Two worm drives, one to turn and one to tilt a camera head, need the same closed, greased housing (200 a year). From the wheel's centre, with the output axis upright: the wheel is 63 mm across and 12 mm thick, and a 42 mm bearing lies 15 to 27 mm below. A neck with a 66 mm spigot closes the top, 21 mm up, by four M4 screws on an 80 mm circle. The underside, 29 mm down, takes four M5 screws on the same circle, and an encoder with a 35 mm pilot and two M3 screws 56 mm apart. The worm crosses 38 mm from the axis, in 22 mm bearings 34 to 40 mm to each side. End faces at 42 mm take a motor mount (M3, 35 mm square) and a cap (M3, 31 mm square). A circuit board (M3, 72 x 36 mm) hangs on the side away from the worm, 38 mm from the axis. Peak output is 9 N m.

The mesh lives or dies by the 38 mm between the axes and by two worm bearings in line. I therefore mill the housing from one block of 6061-T6, 84 x 97 x 50 mm, instead of joining halves. A casting would need all the same boring, and 200 a year would hardly repay its pattern.

The worm's bore is reamed straight through at 22 mm, so both bearings share one hole. Only then does the wheel's pocket break into it. That pocket is 66 mm wide, 1.5 mm clear of the wheel, and its mouth takes the neck's spigot.

Below it comes the 42 mm bearing seat, with a 2 mm lip that stops the outer ring. The lip's 35 mm hole centres the encoder.

At peak, 9 N m on a 30 mm pitch radius pushes the worm endways with 300 N, which the end faces take through four M3 threads each. The walls beside the pocket are 9 mm, and 5 mm behind the board. An M5 hole, drawn plain at 5 mm but drilled 4.2 mm and tapped, leads grease to the worm; an M5 x 10 screw on a sealing washer then shuts it.

CAD program (FreeCAD, mm):

```python
"""Worm housing."""

import math
import FreeCAD as App
import Part
from FreeCAD import Vector

CENTRES = 38
GEAR_X, GEAR_Y, GEAR_Z = 42, (-59, 38), (-29, 21)  # the housing, about the wheel's middle
GEAR_PCD = 80
GEAR_POCKET_D = 66
SHAFT_SHOULDERS = (-15, 56)
NEMA_HOLES = 31
MOUNT_HOLES = 35
ENCODER_SCREWS = [(-28, 0), (28, 0)]
AXIS_BOARD_HOLES = (72, 36)
PITCH = {3: 0.5, 4: 0.7, 5: 0.8, 6: 1, 8: 1.25, 10: 1.5, 12: 1.75}
TAP_DRILL = {3: 2.5, 4: 3.3, 5: 4.2, 6: 5, 8: 6.8}
BEARINGS = {"6204": (20, 47, 14), "6004": (20, 42, 12), "6003": (17, 35, 10), "6000": (10, 26, 8), "6900": (10, 22, 6)}
LEAD_IN = 0.5
SHAFT_SEAT_D, WORM_SEAT_D = (BEARINGS[number][1] for number in ("6004", "6900"))  # H7: the inner rings are the tight ones, and these slide in


def grid(size):
    """The corners of a hole pattern; a size of 0 gives one row."""
    return sorted({(i * size[0] / 2, k * size[1] / 2) for i in (-1, 1) for k in (-1, 1)})


def ring(pcd, count=4, start=45):
    turns = [math.radians(start + k * 360 / count) for k in range(count)]
    return [(pcd / 2 * math.cos(a), pcd / 2 * math.sin(a)) for a in turns]


def plane(origin, x_dir, z_dir):
    """A placement with its x and z along the given directions."""
    x, z = Vector(*x_dir), Vector(*z_dir)
    return App.Placement(Vector(*origin), App.Rotation(x, z.cross(x), z, "ZXY"))


def spots(face, points):
    """Places on a plane, with z along its normal."""
    return [face * App.Placement(Vector(x, y, 0), App.Rotation()) for x, y in points]


def drill(shape, places, d, depth, lead=0):
    """Holes down each place's z, with a lead-in chamfer if asked."""
    for place in places:
        down = place.Rotation.multVec(Vector(0, 0, -1))
        shape = shape.cut(Part.makeCylinder(d / 2, depth, place.Base, down))
        if lead:
            shape = shape.cut(Part.makeCone(d / 2 + lead, d / 2, lead, place.Base, down))
    return shape


def tap(shape, places, d, depth):
    """Blind threads; the core hole runs three pitches deeper."""
    shape = drill(shape, places, d, depth)
    return drill(shape, places, TAP_DRILL[d], depth + 3 * PITCH[d])


WORM_FACES = [plane((way * GEAR_X, -CENTRES, 0), (0, 1, 0), (way, 0, 0)) for way in (1, -1)]
GEAR_TOP = plane((0, 0, GEAR_Z[1]), (1, 0, 0), (0, 0, 1))
GEAR_BOTTOM = plane((0, 0, GEAR_Z[0]), (1, 0, 0), (0, 0, -1))
BOARD_FACE = plane((0, GEAR_Y[1], sum(GEAR_Z) / 2), (1, 0, 0), (0, 1, 0))
NEMA_SCREWS, MOUNT_SCREWS = grid((NEMA_HOLES, NEMA_HOLES)), grid((MOUNT_HOLES, MOUNT_HOLES))
GEAR_FLOOR_HOLE = 35
GREASE_PORT = plane((0, GEAR_Y[0], 0), (1, 0, 0), (0, -1, 0))  # tapped M5; behind the worm, opposite the mesh; 15 g of synthetic worm-gear grease

housing = Part.makeBox(2 * GEAR_X, GEAR_Y[1] - GEAR_Y[0], GEAR_Z[1] - GEAR_Z[0], Vector(-GEAR_X, GEAR_Y[0], GEAR_Z[0]))
housing = drill(housing, [GEAR_TOP], GEAR_POCKET_D, GEAR_Z[1] - SHAFT_SHOULDERS[0] - 2, LEAD_IN)
shaft_seat = App.Placement(Vector(0, 0, SHAFT_SHOULDERS[0] + 2), App.Rotation())
housing = drill(housing, [shaft_seat], SHAFT_SEAT_D, BEARINGS["6004"][2] + 2, LEAD_IN)
housing = drill(housing, [GEAR_BOTTOM], GEAR_FLOOR_HOLE, 3)
for face, holes in zip(WORM_FACES, (MOUNT_SCREWS, NEMA_SCREWS)):
    housing = drill(housing, [face], WORM_SEAT_D, GEAR_X, LEAD_IN)
    housing = tap(housing, spots(face, holes), 3, 9.5)
housing = tap(housing, spots(GEAR_TOP, ring(GEAR_PCD)), 4, 9.5)
housing = tap(housing, spots(GEAR_BOTTOM, ring(GEAR_PCD)), 5, 13)
housing = tap(housing, spots(GEAR_BOTTOM, ENCODER_SCREWS), 3, 7)
housing = tap(housing, spots(BOARD_FACE, grid(AXIS_BOARD_HOLES)), 3, 7)
housing = drill(housing, [GREASE_PORT], 5, -GEAR_Y[0] - CENTRES)

result = housing.removeSplitter()
Part.show(result)
```
